Cables run along the outside of a robot arm and are held at four places, so 6,000 of these supports are needed a year. Each place offers two M8 threads, 54 mm apart. The cables cross the line through these threads squarely, midway, and are held 26 mm beyond it. There a rubber block 52 mm wide and 12 long must stand on a flat surface, under a strap 20 mm wide whose two M5 screws are 78 mm apart. A fitter must be able to open the strap while the support stays on the arm. Each place carries about 1.5 kg of cable at up to 2 g, some 30 N. Kitchen air, hosed.

The load is tiny: 30 N at 26 mm is 0.8 N m. What sets the thickness is the strap's thread, which I want in the plate itself, with no loose nuts to drop. In 6 mm steel an M5 has more than seven turns.

The bracket is a flat plate, 50 × 94 mm overall, laser-cut from mild steel, with the two M5 threads tapped afterwards in a jig. A cross-piece 25 mm wide lies under block and strap. Two ears reach back to the M8 holes, and the plate between them is cut away, as nothing rests there.

The M8 heads stay 9.5 mm clear of the strap. The cables can therefore be freed with two M5 screws, and the bracket keeps its place. Outer corners are rounded, up to 10 mm on the ears, and the part is tumbled before painting, since cables and hands pass close by.

The part in CadQuery (millimetres):

```python
"""Clamp bracket. The origin lies midway between the M5 threads, on the face toward the arm; x runs along the cables, and the line through the M8 holes is at x = -26."""

import cadquery as cq

CLEARANCE = {3: 3.4, 4: 4.5, 5: 5.5, 6: 6.6, 8: 9, 10: 11, 12: 13.5, 16: 18.5}
CLAMP_MOUNTS = [(-26, -27), (-26, 27)]  # a cable clamp's screws, along and across the cables
BRACKET = 6
SADDLE_SCREWS = [(0, -39), (0, 39)]

result = (
    cq.Workplane("XY")
    .polyline([(-39, -40), (-14, -40), (-10, -47), (11, -47), (11, 47), (-10, 47), (-14, 40), (-39, 40), (-39, 15), (-14, 13),
               (-14, -13), (-39, -15)])
    .close()
    .extrude(BRACKET)
)
result = result.edges("|Z").edges(cq.selectors.BoxSelector((-40, -16, -1), (-13, 16, BRACKET + 1))).fillet(4)
result = result.edges("|Z").edges("<X").edges("<Y or >Y").fillet(10)
result = result.edges("|Z").edges("<Y or >Y").fillet(3)
result = (
    result.faces(">Z").workplane(origin=(0, 0, 0))
    .pushPoints(CLAMP_MOUNTS).hole(CLEARANCE[8])
    .faces(">Z").workplane(origin=(0, 0, 0))
    .pushPoints(SADDLE_SCREWS).hole(5)
)
```
